Inside a probe head, two thin ceramic guides lean 352 fine wires to one side. This part lies between them and keeps the lower guide from lifting out of its nest.

- The nest is 21 mm square with 2.5 mm corner radii. Above the lower guide, 1.35 mm of its depth is left.
- The upper guide, only 0.25 mm thick, is clamped flat across the rim of the nest. The part must never press on it.
- Wires pass within ±6.5 mm of the centre in x and y and must not touch the part.
- During assembly, four pins of 1.0 mm stand at (±7, ±7).
- The lower guide alone is located by the nest; this part must not disturb it.
- Temperature runs from -55 to 180 °C. Yearly need: 300.

A plain open frame does this job. Ceramic would need diamond grinding for no gain, as no wire touches the part, so I laser-cut it from Invar, which grows about as little as the guides around it.

Thickness is the one size that matters. Lapped to 1.33 mm, the frame ends 0.02 mm below the rim, so the clamped guide above lies on the nest's rim and isn't bent over a proud frame. The lower guide can lift by no more than that.

Outside, it is 20.6 mm square, 0.2 mm clear on each side, and leaves the locating to the guide. The 16 mm window stays at least 1.3 mm off the outermost wires, even with that play taken up. Its 2 mm corner radii just clear the assembly pins, by a little under 0.1 mm.

CAD program (CadQuery, mm):

```python
"""Thin spacer."""

import cadquery as cq

BASE_T = 2.2
GUIDE_WEB = 0.25  # thickness of the lower guide
WINDOW, WINDOW_R = 16, 2  # clears the wires and the assembly pins
NEST = 21
NEST_R = 2.5
NEST_PLAY = 0.02
LEDGE_T = 0.6
THIN_SPACER_PLAY = 0.4
THIN_SPACER_T = BASE_T - LEDGE_T - GUIDE_WEB - NEST_PLAY  # never proud of the nest, where it would crack the upper guide

window = (
    cq.Workplane("XY")
    .rect(WINDOW, WINDOW)
    .extrude(THIN_SPACER_T)
    .edges("|Z")
    .fillet(WINDOW_R)
)

frame = (
    cq.Workplane("XY")
    .rect(NEST - THIN_SPACER_PLAY, NEST - THIN_SPACER_PLAY)
    .extrude(THIN_SPACER_T)
    .edges("|Z")
    .fillet(NEST_R)
    .cut(window)
)

result = frame
```
